The barrel in which a metal printer builds its parts hangs in a hole of the deck. This part holds it there from below. Sizes count from the barrel's axis and the deck's underside.

- Barrel: stainless steel, 132 mm outside. A collar on it, 137 mm across and 4 mm high, lies against the deck.
- The collar must be pressed firmly to the deck, whatever the tolerances.
- The part goes on over the barrel's lower end.
- Deck: aluminium, 20 mm thick, free for threads round the collar.
- Load: 2172 N downward, if the piston jams while the lift pulls with its motor's peak torque.
- Neighbours under the deck: a chute's flange 71 mm in front of the axis, the next barrel's clamp 71.5 mm behind it, and a pipe flange 74 mm to the left. The diagonals are free.
- Yearly need: 60.

There is hardly any room in front and behind: 71 mm from the axis, with the collar already at 68.5 mm. A round flange with screws outside the collar would not fit. The ring is therefore a square of 141 mm with rounded corners, and its four M6 screws stand in the corners, on a 156 mm circle. It clears the chute's flange by 0.5 mm and the next clamp by 1 mm.

A 132.4 mm opening slides over the barrel. Above it, a 137.4 mm recess takes the collar. The recess is 3.7 mm deep and the collar 4 mm high, so the ring stops 0.3 mm short of the deck and the screws' whole force goes into the collar.

A jammed piston loads the ledge under the collar with 2172 N / 973 mm² = 2.2 MPa, and each screw with 543 N. Aluminium is ample for that. Tightening loads the ring more: the screws pull 9.5 mm outside the collar, which is 6.7 mm measured along a side, and so bend the slim sides. They are therefore tightened to only 1.5 N m, with thread locker. That gives about 1250 N each and 5000 N together, over twice the jam's load, and 1250 N × 6.7 mm / 57 mm³ = 147 MPa in the sides, where 6061-T6 yields at about 275 MPa. Fully tightened, the screws would bend the corners up against the deck, which would then take a part of their force. The ring is milled from plate.

The part in CadQuery (millimetres):

```python
"""Build barrel ring. z = 0 is the deck's top, 20 above its underside."""

import cadquery as cq

CLEARANCE = {3: 3.4, 4: 4.5, 5: 5.5, 6: 6.6, 8: 9}
DECK_Z = (525, 545)
BED = DECK_Z[1]  # the powder's surface
BUILD_BORE, BARREL_WALL = 120, 6
BARREL_NIP = 0.3
BARREL_FLANGE = 12
COLLAR = (2.5, 4)


def ring_bores(bore):
    """Of a barrel's clamp ring: round the collar, and round the wall."""
    return [bore + 2 * (BARREL_WALL + step) + 0.4 for step in (COLLAR[0], 0)]


bore = BUILD_BORE

seat, (recess, opening) = DECK_Z[0] - BED, ring_bores(bore)

result = (
    cq.Workplane("XY", origin=(0, 0, seat - BARREL_FLANGE))
    .rect(bore + 21, bore + 21)
    .extrude(BARREL_FLANGE - BARREL_NIP)
    .edges("|Z")
    .fillet(15)
    .faces(">Z")
    .workplane()
    .cboreHole(opening, recess, COLLAR[1] - BARREL_NIP)
    .faces(">Z")
    .workplane()
    .polarArray((bore + 36) / 2, 45, 360, 4)
    .hole(CLEARANCE[6])
)
```
